Design the stage that carries a DNA cartridge and its hinged electrode fixture in a pipetting robot. For service it tilts 13° toward the user.

Datum: centre line at deck level, 40 behind the tilt pins; x right, y rearward, z up, in mm.
- Cartridge: recess 67 x 44, middle y -6, floor z 5; M5 x 0.5 switch at y 10.
- Tilt: fixed 4 mm pins at y -40, z 4, between faces 116 apart. An 8 mm rod at y 66 with a 3 x 20 cross pin at z 4 rises 25, pushing up to 60 N.
- Fixture: 81.4 wide at its 3 mm hinge pins, y 60, z 20. Feet land at z 8. Hooks, 99 apart, catch 3 mm pins at y 16, z 4.
- Lifter: 4 mm pin at (-30, 38); 6.2 mm spring, seated at z 3.
- M5 x 0.5 sensor at (33, 21); wires pass at (0, 43).
- Frame opening: y -65 to 80. Deck recess in front: 5 deep.

Spills and 70% ethanol occur. 150 yearly.

Recess, pivots and latch pins must keep their places relative to each other, so one piece of 6061 carries them all, milled, reamed and anodised black. The plate is 8 mm thick and 98 wide, 0.5 inside each hook. Two lugs rise from it for the fixture's hinge.

Holes of 2.98 grip the 3 mm pins; holes of 4.04 turn on the tilt pins. Ears at the tilt axis span 115.6, leaving 0.2 at each side. The front edge lies 20 ahead of this axis and dips 4.5 when tilted, within the deck's 5.

At the rear a 9 mm fork clears the rod. As the stage tilts, the cross pin moves 106 / cos 13.3° - 106 = 2.9 mm along it, so it runs in a slot 12 deep and 3.2 high. The 2.4 mm above the slot takes 30 N a side: 30 x 4.75 / (12 x 2.4² / 6) = 12 MPa.

Two 3.5 mm holes drain the recess.

The model, in build123d:

```python
"""Cartridge stage."""

import math
from build123d import *

PLATE = 8
MID = -99
HALF = 290
DECK_Z = 158
OUTER = HALF + PLATE
HEAD_X, HEAD_Y, HEAD_Z = 90, 300, 265
GUIDE_H = 16
NUT_REACH = 22
MOTOR_REACH = GUIDE_H + PLATE + NUT_REACH
BEAM_Y = 392
BEAM_T = 16
END_X = OUTER + GUIDE_H
X_RAILS = (472, 520)
X_SCREW = (BEAM_Y - GUIDE_H + NUT_REACH, 412)
Y_SCREW_Z = 330
FLAGS = {"y": (-26, 0), "z": (-26, 0), "pump": (-16, -30)}
FLAG_D = 5
FLAG_GAP = 0.5
PUMP_BACK = 44
DRIVE_Y = -16
SHELF_Z = 133
Z_SCREW_X = -57
LID_TOP = 22
STAGE_W = 98
STAGE_FRONT = -60
STAGE_BACK = 76
OPENING_W = 116
TILT_PIVOT = (-40, 4)
TILT_Y = 66
TILT_SLOT = (24, 3.2, 12)
LIFTER = (-30, 38)
LIFTER_SPRING = (3, 15.5)
FIXTURE_PIVOT = (60, 20)
BOARD_Z = 21.9
BOARD_SCREWS = [(s * x, y) for x, y in ((22, 15), (33, 21)) for s in (-1, 1)]
POCKET_W, POCKET_FLOOR, SWITCH_Y, LID_SENSOR = 67, 5, 10, (65, -28)
LATCH_PIVOT = (16, 33)
STRIKE_Z = 4
X, Y, Z = Vector(1, 0, 0), Vector(0, 1, 0), Vector(0, 0, 1)
SIDES = (-1, 1)
CUT = Mode.SUBTRACT
DOWN = (Align.CENTER, Align.CENTER, Align.MAX)


def frame(origin, z=Z, x=None):
    return Location(Plane(origin, x or (Y if z.X else X), z))


def grid(xs, ys, zs):
    xs, ys, zs = (v if isinstance(v, (tuple, list)) else [v] for v in (xs, ys, zs))
    return [(x, y, z) for x in xs for y in ys for z in zs]


def both(half, centre=0):
    return centre - half, centre + half


HEAD = Pos(HEAD_X, HEAD_Y, HEAD_Z)
STAGE, HEATER, BIN, CARRIER, SHEATHS = (Pos(x, y, DECK_Z) for x, y in ((-265, 138), (-260, 292), (-100, 105), (-97, 264), (-97, 182)))
MOTORS = {"x": frame((MID + END_X + PLATE, *X_SCREW), -X, -Y), "y": frame((MID + OUTER + MOTOR_REACH, 492, Y_SCREW_Z), -Y),
          "z": HEAD * frame((Z_SCREW_X, PUMP_BACK - NUT_REACH, 188), -Z, -Y), "pump": HEAD * frame((0, DRIVE_Y, SHELF_Z + PLATE), -Z, -Y)}
SENSORS = {"x": (frame((HEAD_X + 17, BEAM_Y - 3.5, X_RAILS[1] - 12), -Y), 3.5 + BEAM_T),
           **{axis: (MOTORS[axis] * Pos(*FLAGS[axis]) * frame((0, -FLAG_D / 2 - FLAG_GAP, PLATE / 2), Y), back) for axis, back in (("y", 18), ("z", 18), ("pump", 7))},
           "lid": (HEATER * Pos(*LID_SENSOR, LID_TOP - 1.6), LID_TOP - 1.6), "fixture": (STAGE * Pos(*BOARD_SCREWS[-1], BOARD_Z - 2.2), BOARD_Z - 2.2)}
SEAT_SWITCH = STAGE * Pos(0, SWITCH_Y, POCKET_FLOOR)


def rect(u0, u1, v0, v1, r=0, mode=Mode.ADD):
    with Locations(((u0 + u1) / 2, (v0 + v1) / 2)):
        RectangleRounded(abs(u1 - u0), abs(v1 - v0), r, mode=mode) if r else Rectangle(abs(u1 - u0), abs(v1 - v0), mode=mode)


def pad(x0, x1, y0, y1, z0, z1, r=0, mode=Mode.ADD, plane=Plane.XY, draft=0):
    """A rectangle with corner radius r, sketched on a plane and extruded from z0 to z1."""
    with BuildSketch(plane.offset(z0), mode=Mode.PRIVATE) as outline:
        rect(x0, x1, y0, y1, r)
    extrude(outline.sketch, z1 - z0, dir=plane.z_dir, taper=draft, mode=mode)


def boss(d, z0, z1, points=((0, 0),), mode=Mode.ADD, plane=Plane.XY):
    with BuildSketch(plane.offset(z0), mode=Mode.PRIVATE) as circles:
        with Locations(*points):
            Circle(d / 2)
    extrude(circles.sketch, z1 - z0, dir=plane.z_dir, mode=mode)


def bore(d, z0, z1, points=((0, 0),), plane=Plane.XY):
    boss(d, z0, z1, points, CUT, plane)


def corners(sketch, *points):
    return [min(sketch.vertices(), key=lambda v: math.dist((v.X, v.Y), p)) for p in points]


def sensor_holes(datum, *places):
    with Locations(*[datum.inverse() * p for p in places]):  # M5 x 0.5
        Cylinder(2.5, 25, align=DOWN, mode=CUT)


half = STAGE_W / 2
with BuildPart() as part:
    with BuildSketch() as outline:
        rect(-half, half, STAGE_FRONT, STAGE_BACK, 3)
        rect(*both(OPENING_W / 2 - 0.2), *both(6, TILT_PIVOT[0]))
        fillet(corners(outline, *[(x, y) for x in both(half) for y in both(6, TILT_PIVOT[0])]), 4)
    extrude(amount=PLATE)
    pad(*both(POCKET_W / 2), -28, 16, POCKET_FLOOR, PLATE, 3.5, CUT)  # cartridge pocket
    pad(*both(POCKET_W / 2), STAGE_FRONT - 5, -20, 6.5, PLATE, mode=CUT)
    bore(3.5, 0, POCKET_FLOOR, [(x, -23) for x in both(28)])  # drains
    with Locations(*grid(both(23), -46, 6.5)):
        CounterSinkHole(1.7, 3, counter_sink_angle=90)
    pad(-12, 12, 36, 50, 0, PLATE, 5, CUT)
    pad(-4.5, 4.5, TILT_Y - 6, STAGE_BACK + 5, 0, PLATE, 4, CUT)  # the tilt rod's fork
    pad(*both(TILT_SLOT[0] / 2), *both(TILT_SLOT[1] / 2, TILT_PIVOT[1]), -STAGE_BACK, TILT_SLOT[2] - STAGE_BACK, 1.5, CUT, Plane.XZ)
    for d, floor in ((4.1, 0), (6.8, LIFTER_SPRING[0])):
        bore(d, floor, PLATE, [LIFTER])
    for s in SIDES:
        pad(s * (half - 8), s * half, *both(5, FIXTURE_PIVOT[0]), PLATE, FIXTURE_PIVOT[1] + 4)
        bore(2.98, s * (half - 8), s * half, [FIXTURE_PIVOT, (LATCH_PIVOT[0], STRIKE_Z)], Plane.YZ)
        bore(4.04, s * 43, s * OPENING_W / 2, [TILT_PIVOT], Plane.YZ)
    sensor_holes(STAGE, SENSORS["fixture"][0], SEAT_SWITCH)

result = part.part
```
